A drone's pod hangs under its wing on four studs. Design the part that passes their load into the wing's two keel plates. 300 a year.

Distances run back from the front pair of studs, on the centreline.
- Studs: at 0 and 130 mm, 15 mm either side, each held by an M4 screw from below that reaches 5.4 mm past the underside of this part.
- Keel plates: aluminium, 3 mm thick, 42 mm apart inside. Their flat lower edges run from -25 to 185 mm.
- A circuit board stands above on four M3 screws, at 51 and 151 mm, 15.5 mm either side.
- Three leads, up to 5.5 mm thick, rise at 49 mm: one central, two 7.5 mm either side. The plug they come from, 28 x 18 mm, is fixed underneath, centred at 43 mm.
- The pod with battery and payload weighs about 10 kg and sees 3 g. Its weight acts about 20 mm ahead of the front studs.

At 3 g the pod pulls with 294 N. As its weight lies ahead of the front studs, they carry more than all of it: 294 x 150 / 130 = 339 N, or 170 N a stud. The rear pair is pressed upward with 45 N. The studs stand only a few millimetres inside the keel plates, so a flat plate across the keel's lower edges is enough. I laser cut it from 4 mm 6061-T6 aluminium. That thickness gives each M4 screw 4 mm of thread, with no nuts to reach inside the wing.

The plate is 52 mm wide, 2 mm past each keel plate's outer face, and 176 mm long. It is bonded along both 3 mm edges. The bond area is 2 x 3 x 176 = 1,056 mm², less 23 mm² at six screw holes, so the average pull on the adhesive is 0.3 MPa.

The peak is far higher. Each front stud pulls 7.5 mm inside the middle of its 3 mm bond, and peels it open from the inside. If the keel plate doesn't give, the moment there is 170 x 7.5 x 37.5 / 45 = 1,060 N mm. Over some 40 mm of bond that makes 1,060 x 6 / (40 x 3²) = 18 MPa, and the direct pull adds 1.4 MPa. Epoxy fails near 30 MPa when fresh, and sooner when warm or aged, so glue alone must not hold the pod.

So three countersunk M2 x 10 screws a side back up the glue, through 2.2 mm holes and 6 mm up into the keel plates' edges, 22.5 mm from the centreline at -10, 10 and 140 mm, clear of the studs' 12 mm shoulders. Their 4.6 mm countersinks leave 1.2 mm of metal at the plate's edge, where a 50 mm plate would leave 0.2 mm. I ask the keel plates' designer for three M2 holes in each lower edge at these places, drilled 8.5 mm deep and tapped for 7 mm. If the glue lets go, the two beside each front stud carry its 170 N, and the moment pries at them about the keel plate's outer face, 1.5 mm away. That makes at most (170 + 1,060 / 1.5) / 2 = 440 N each, and a stainless M2 screw of class A2-70 yields at about 930 N.

A 22 x 14 mm opening passes the three leads, and the plug is bonded along its front and sides. The board's M3 holes are tapped too, with 3 mm of metal left beside that opening. A second opening, 28 x 50 mm, saves about 15 g.

The model, in CadQuery:

```python
"""Belly plate. x runs to the right and y forward, with the front studs at y = -75; z = 0 is the underside."""

import cadquery as cq

BELLY_Y, BELLY_HALF, BELLY_T = (-234, -58), 26, 4
POWER_Y = -176
POWER_HOLES = (31, 100)
STUDS = [(-15, -75), (15, -75), (-15, -205), (15, -205)]
PYLON_PLUG_Y = -118
KEEL_SCREWS = [(x, y) for x in (-22.5, 22.5) for y in (-65, -85, -215)]  # countersunk M2 x 10, up into the keel plates' edges
KEEL_SCREW_HOLE, KEEL_SCREW_SINK = 2.2, 4.6


def corners(w, h, at=(0, 0)):
    return [(at[0] + i * w / 2, at[1] + j * h / 2) for i in (-1, 1) for j in (-1, 1)]


def rounded_plate(w, h, r, y):
    return cq.Workplane("XY").center(0, y).rect(w, h).extrude(BELLY_T).edges("|Z").fillet(r)


POWER_POSTS = corners(*POWER_HOLES, (0, POWER_Y))
UNDERSIDE = cq.Plane(origin=(0, 0, 0), xDir=(1, 0, 0), normal=(0, 0, -1))  # its y runs backward

plate = (
    rounded_plate(2 * BELLY_HALF, BELLY_Y[1] - BELLY_Y[0], 6, sum(BELLY_Y) / 2)
    .cut(rounded_plate(22, 14, 4, PYLON_PLUG_Y - 4))
    .cut(rounded_plate(28, 50, 6, -168))
)
plate = plate.faces(">Z").workplane(origin=(0, 0, 0)).pushPoints(STUDS).hole(4)
plate = plate.faces(">Z").workplane(origin=(0, 0, 0)).pushPoints(POWER_POSTS).hole(3)
plate = (
    plate.copyWorkplane(cq.Workplane(UNDERSIDE))
    .pushPoints([(x, -y) for x, y in KEEL_SCREWS])  # sunk from below
    .cskHole(KEEL_SCREW_HOLE, KEEL_SCREW_SINK, 90)
)

result = plate
```
